Please design the bellows cup that a robot's vacuum gripper presses onto smooth plastic panels. We need 50,000 a year.

Take the nipple's hexagon face as the datum and measure downward. The cup's top face seats there. The nipple has a 10 mm stem to 8 mm, then a barb up to 13 mm across that ends at 13 mm. The cup goes on by hand, without glue. Its free rim may sit up to 55 mm down, and it must stay within a 65 mm circle, even pressed flat.

At 0.6 bar of vacuum it has to provide 27.5 N of lift over an area that stays open when the lip is flat, and hold a 96 N straight pull. It must shorten by 20 mm under no more than 10 N and seal on faces leaning 10°. Panels reach 120 °C; storage goes down to −20 °C. Keep the air passage above 6 mm.

Lift fixes the throat: 27.5 N at 0.06 N/mm² needs a 24.2 mm circle, so I take 24.6 mm. The 96 N pull needs a 45 mm sealed circle, so the lip is 52.5 mm across. It is a wedge, about 3 mm thick at the root, because a thin root would let the rim slide inward sooner.

Two folds with 1.7 mm flanks stack with the lip's root to 11.3 mm under a ceiling 36 mm above the rim, which leaves about 25 mm of stroke in a 49 mm cup. Rounded crests and waists spread the bending.

The 8 mm bore stretches 25% over the stem to grip and seal. The barb catches under a ledge 8 mm down, in a 13 mm pocket.

Silicone covers the temperature range and stretches enough to come off a one-piece core, so the sealing cone has no seam. The mould halves part through the axis and leave a 0.1 mm seam outside, which stops short of the lip's land. The 96 N hold depends on friction and needs a pull test.

The model, in OpenSCAD:

```openscad
// Bellows cup. Z runs up the axis from the free rim at 0; the nipple's hexagon face lies at z = HEIGHT.

$fn = 120;

HEIGHT = 49;
LIP_D = 52.5;
FOLD_D = 52.5;
THROAT_D = 24.6;
NECK_D = 18;
LOWER_CREST_Z = 16.5;
FOLD_PITCH = 15.5;
CREST_R = 2;
CREST_INSIDE_R = 0.6;
THROAT_R = 2.5;
WAIST_OUTSIDE_R = 1;
WALL = 1.7;
LIP_ROOT = 3;  // square to the sealing cone
LIP_GROOVE_R = 0.6;
RIM_HEIGHT = 1.1;
RIM_LAND = 0.4;
RIM_R = 0.3;
NECK_ROOT_R = 1.5;
NECK_EDGE_R = 0.5;
BORE_D = 8;  // the band that grips and seals: a stem of 10 stretches it by 25%
LEAD_IN = 1;
BAND_DEPTH = 8;  // the barb catches under this ledge
POCKET_D = 13;
SEAT_DEPTH = 13;
SEAT_R = 0.5;
CEILING_R = 3;
SEAM_WIDTH = 0.2;
SEAM_HEIGHT = 0.1;
UPPER_CREST_Z = LOWER_CREST_Z + FOLD_PITCH;
LOWER_WAIST_Z = LOWER_CREST_Z - FOLD_PITCH / 2;
UPPER_WAIST_Z = LOWER_CREST_Z + FOLD_PITCH / 2;
CEILING_Z = HEIGHT - SEAT_DEPTH;
LEDGE_Z = HEIGHT - BAND_DEPTH;
ARC_STEP = 6;  // degrees per facet of a rounded corner
eps = 0.01;

// Slope of a cone that passes between two centres, which lie `across` apart square to it.
function cone_angle(run, rise, across) = atan2(rise, run) - asin(across / norm([run, rise]));

FLANK = cone_angle((FOLD_D - THROAT_D) / 2 - CREST_R - THROAT_R, FOLD_PITCH / 2, CREST_R + THROAT_R - WALL);
LIP_CONE = cone_angle((LIP_D - THROAT_D) / 2 - RIM_LAND - THROAT_R, LOWER_WAIST_Z, THROAT_R);
CREST_OUT = FOLD_D / 2 - CREST_R + CREST_R / sin(FLANK);
CREST_IN = CREST_OUT - WALL / sin(FLANK);
WAIST_IN = THROAT_D / 2 + THROAT_R - THROAT_R / sin(FLANK);
WAIST_OUT = WAIST_IN + WALL / sin(FLANK);
NECK_ROOT_Z = UPPER_CREST_Z + (CREST_OUT - NECK_D / 2) * tan(FLANK);
WAIST_OFF_CONE = LOWER_WAIST_Z * cos(LIP_CONE) - (LIP_D / 2 - RIM_LAND - WAIST_OUT) * sin(LIP_CONE);
UP_THE_FLANK = (LIP_ROOT - WAIST_OFF_CONE) / sin(FLANK + LIP_CONE);
LIP_GROOVE = [WAIST_OUT + UP_THE_FLANK * cos(FLANK), LOWER_WAIST_Z + UP_THE_FLANK * sin(FLANK)];

function unit(v) = v / norm(v);

// Points of the arc of radius r that rounds corner p between its neighbours a and b.
function corner_arc(a, p, b, r) =
    r == 0 ? [p] :
    let (
        u = unit(a - p),
        v = unit(b - p),
        half = acos(u * v) / 2,
        centre = p + unit(u + v) * r / sin(half),
        start = p + u * r / tan(half) - centre,
        from = atan2(start[1], start[0]),
        sweep = (180 - 2 * half) * sign(u[1] * v[0] - u[0] * v[1]),
        steps = max(2, ceil(abs(sweep) / ARC_STEP))
    )
    [for (i = [0:steps]) centre + r * [cos(from + sweep * i / steps), sin(from + sweep * i / steps)]];

// Closed outline through corners [[r, z], radius].
module rounded_polygon(corners) {
    n = len(corners);
    polygon([
        for (i = [0:n - 1])
            each corner_arc(corners[(i + n - 1) % n][0], corners[i][0], corners[(i + 1) % n][0], corners[i][1])
    ]);
}

// Half of the outline, from the rim over both folds to the neck: corners [r, z] and their radii.
module outside_section() {
    rounded_polygon([
        [[0, 0], 0],
        [[LIP_D / 2, 0], 0],
        [[LIP_D / 2, RIM_HEIGHT], RIM_R],
        [LIP_GROOVE, LIP_GROOVE_R],
        [[CREST_OUT, LOWER_CREST_Z], CREST_R],
        [[WAIST_OUT, UPPER_WAIST_Z], WAIST_OUTSIDE_R],
        [[CREST_OUT, UPPER_CREST_Z], CREST_R],
        [[NECK_D / 2, NECK_ROOT_Z], NECK_ROOT_R],
        [[NECK_D / 2, HEIGHT], NECK_EDGE_R],
        [[0, HEIGHT], 0],
    ]);
}

// Half of the air passage: sealing cone, throat, both chambers and the nipple's seat.
module inside_section() {
    to_corner = THROAT_R / sin((FLANK + LIP_CONE) / 2);
    skew = (FLANK - LIP_CONE) / 2;
    rounded_polygon([
        [[0, -eps], 0],
        [[LIP_D / 2 - RIM_LAND, -eps], 0],
        [[LIP_D / 2 - RIM_LAND, 0], 0],
        [[THROAT_D / 2 + THROAT_R - to_corner * cos(skew), LOWER_WAIST_Z - to_corner * sin(skew)], THROAT_R],
        [[CREST_IN, LOWER_CREST_Z], CREST_INSIDE_R],
        [[WAIST_IN, UPPER_WAIST_Z], THROAT_R],
        [[CREST_IN, UPPER_CREST_Z], CREST_INSIDE_R],
        [[CREST_IN - (CEILING_Z - UPPER_CREST_Z) / tan(FLANK), CEILING_Z], CEILING_R],
        [[POCKET_D / 2, CEILING_Z], SEAT_R],
        [[POCKET_D / 2, LEDGE_Z], SEAT_R],
        [[BORE_D / 2, LEDGE_Z], SEAT_R],
        [[BORE_D / 2, HEIGHT - LEAD_IN], SEAT_R],
        [[BORE_D / 2 + LEAD_IN, HEIGHT], 0],
        [[BORE_D / 2 + LEAD_IN, HEIGHT + eps], 0],
        [[0, HEIGHT + eps], 0],
    ]);
}

// The outline raised by the seam, on both sides; it stops short of the lip's land and the neck's top face.
module seam_section() {
    intersection() {
        offset(r = SEAM_HEIGHT) union() {
            outside_section();
            mirror([1, 0]) outside_section();
        }
        translate([-FOLD_D, RIM_R]) square([2 * FOLD_D, HEIGHT - 2 * NECK_EDGE_R]);
    }
}

difference() {
    union() {
        rotate_extrude() outside_section();
        rotate([90, 0, 90]) linear_extrude(SEAM_WIDTH, center = true) seam_section();
    }
    rotate_extrude() inside_section();
}
```
